- Shuts the underside of a drone's nose or tail against spray.
- Datum: centreline at the end wall's outer face; x outward, y sideways.
- A rolled 0.5 mm outer wall passes the corners (218, ±260), (303, ±162) and (323, 0), with radii of 250, 40 and 1,150 mm.
- Side panels, 0.8 mm thick, fill the underside outside y ±194.5, as far as x 88. Two splice angles lie on them and on this sheet, and are welded to it, so the insides must be level.
- Two landing-gear brackets, 14 mm thick at y ±156.4, pass through from the end wall to about x 82.
- The end wall takes 4 mm rivets at y ±80, 13 mm above the side panels' underside.
- A camera or radar of up to 110 g sits on top at x 157, with M4 threads at y ±34. It looks down through a 42 mm circle.
- Load: 5 N from that unit at touchdown.
- 200 a year, for both ends.

Nothing heavy rests here, so 0.5 mm 5052-H32 is enough. The laser cuts the outline to the inside of the rolled wall, and the sheet is welded to it all round. That seam keeps out spray and stiffens both thin sheets.

Towards the body the sheet narrows to pass between the side panels. Two slots, 14.6 mm wide and open at the inner edge, let it slide past the landing-gear brackets with 0.3 mm a side. Those gaps are small enough for a bead of sealant.

One flange, 208 mm long and 22 mm high, stands against the end wall and takes the two rivets. It stays between the slots, so it needs a single straight bend. A 44 mm hole clears the sensor's view, with two 4.5 mm screw holes beside it. The same piece fits nose and tail.

CAD program (CadQuery, mm):

```python
"""End floor."""

import math
import cadquery as cq

CORNER_X = 1332
CORNER_Y = 790
CORNER_ANGLE = 45
ARM_REACH = 655  # from the hinge pins to the rotor axis
PIN_Y = 30
ROOT_PAD_L = 56
CORNER_BOLTS = (8, 24, 40)
STRAP = 1.2
SHEET = 1.5
SKIN = 0.8
FOIL = 0.5
BEAM_HALF = 260
BEAM_JOINT = 846
NOSE = [(976, BEAM_HALF, 250), (1061, 162, 40), (1081, 0, 1150)]  # corners of the plan, with their radii
KEEL_HALF = 192
KEEL_END = 758
RIVET_HOLE = 4.1
LIP_RELIEF = 2.5
DECK_FLANGE, DECK_FLANGE_HALF, DECK_RIVET_Y, SENSOR_X, SENSOR_HOLE, SENSOR_SCREW = 22, 104, 80, 915, 44, 34
SEAM_GAP = 0.3  # between this sheet and its neighbours, for a bead of sealant
GEAR_X = 825
SADDLE_T = 14
SADDLE_WAIST = BEAM_JOINT - GEAR_X - 4
BOTH = (1, -1)
CORNER_HINGE = (CORNER_X - ARM_REACH * math.cos(math.radians(CORNER_ANGLE)), CORNER_Y - ARM_REACH * math.sin(math.radians(CORNER_ANGLE)))


def cos(angle):
    return math.cos(math.radians(angle))


def tan(angle):
    return math.tan(math.radians(angle))


END_INSIDE = KEEL_END - STRAP
END_KINK = CORNER_HINGE[1] - (CORNER_HINGE[0] - END_INSIDE) * tan(CORNER_ANGLE) - PIN_Y / cos(CORNER_ANGLE)
END_BOLTS_Y = [END_KINK - ROOT_PAD_L + b for b in CORNER_BOLTS]
SADDLE_Y = END_BOLTS_Y[-1]
END_START = BEAM_JOINT + SEAM_GAP


def make_end_floor():
    """Shuts nose or tail from below, from one side panel to the other. The landing-gear brackets fill its two slots, and the camera or the radar covers its hole. x = 0 is the drone's middle, so the brief's datum is at x = 758; z = 0 is the sheet's underside, 0.3 above the side panels'."""
    side, back, relief = KEEL_HALF + LIP_RELIEF - SEAM_GAP, KEEL_END + SEAM_GAP, DECK_FLANGE_HALF + SHEET
    slot_end = GEAR_X + SADDLE_WAIST - 1

    # The nose is welded into the rolled outer wall, so its edge lies inside that wall's plan
    nose_path = [
        (END_START - FOIL, -BEAM_HALF),
        *[(x, -y) for x, y, r in NOSE],
        *[(x, y) for x, y, r in NOSE[-2::-1]],
        (END_START - FOIL, BEAM_HALF),
    ]
    nose = cq.Workplane("XY").polyline(nose_path).close().offset2D(-FOIL).extrude(FOIL)
    for x, y, r in NOSE:
        corner = cq.selectors.BoxSelector((x - 1, -BEAM_HALF, -1), (x + 1, BEAM_HALF, 1))
        nose = nose.edges("|Z").edges(corner).fillet(r - FOIL)

    # Neck, with the slots for the landing-gear brackets and room for the flange
    neck = (
        cq.Workplane("XY")
        .box(END_START - back, 2 * side, FOIL, centered=(False, True, False))
        .translate((back, 0, 0))
        .pushPoints([(back, s * SADDLE_Y) for s in BOTH])
        .rect(2 * (slot_end - back), SADDLE_T + 2 * SEAM_GAP)
        .cutBlind(FOIL)
    )
    neck = neck.edges("|Z and <X").edges("not (<Y or >Y)").fillet(2)
    neck = neck.edges("|Z and <X").edges("<Y or >Y").fillet(1)
    neck = (
        neck.pushPoints([(back, 0)])
        .rect(2 * (KEEL_END + 3 * FOIL - back), 2 * relief)
        .cutBlind(FOIL)
    )

    # The flange on the neck is riveted to the end wall
    flange = (
        cq.Workplane("XZ", origin=(KEEL_END, DECK_FLANGE_HALF, 0))
        .moveTo(3 * FOIL, 0)
        .lineTo(2 * FOIL, 0)
        .tangentArcPoint((0, 2 * FOIL), relative=False)
        .lineTo(0, DECK_FLANGE)
        .lineTo(FOIL, DECK_FLANGE)
        .lineTo(FOIL, 2 * FOIL)
        .tangentArcPoint((2 * FOIL, FOIL), relative=False)
        .lineTo(3 * FOIL, FOIL)
        .close()
        .extrude(2 * DECK_FLANGE_HALF)
    )
    rivets = (
        cq.Workplane("YZ", origin=(KEEL_END, 0, 0))
        .pushPoints([(s * DECK_RIVET_Y, DECK_FLANGE - 9 - SKIN + FOIL) for s in BOTH])
        .circle(RIVET_HOLE / 2)
        .extrude(FOIL)
    )

    # Sensor opening and its screws
    openings = (
        cq.Workplane("XY", origin=(SENSOR_X, 0, 0))
        .circle(SENSOR_HOLE / 2)
        .pushPoints([(0, s * SENSOR_SCREW) for s in BOTH])
        .circle(4.5 / 2)
        .extrude(FOIL)
    )
    return nose.union(neck).union(flange).cut(rivets).cut(openings)


result = make_end_floor()
```
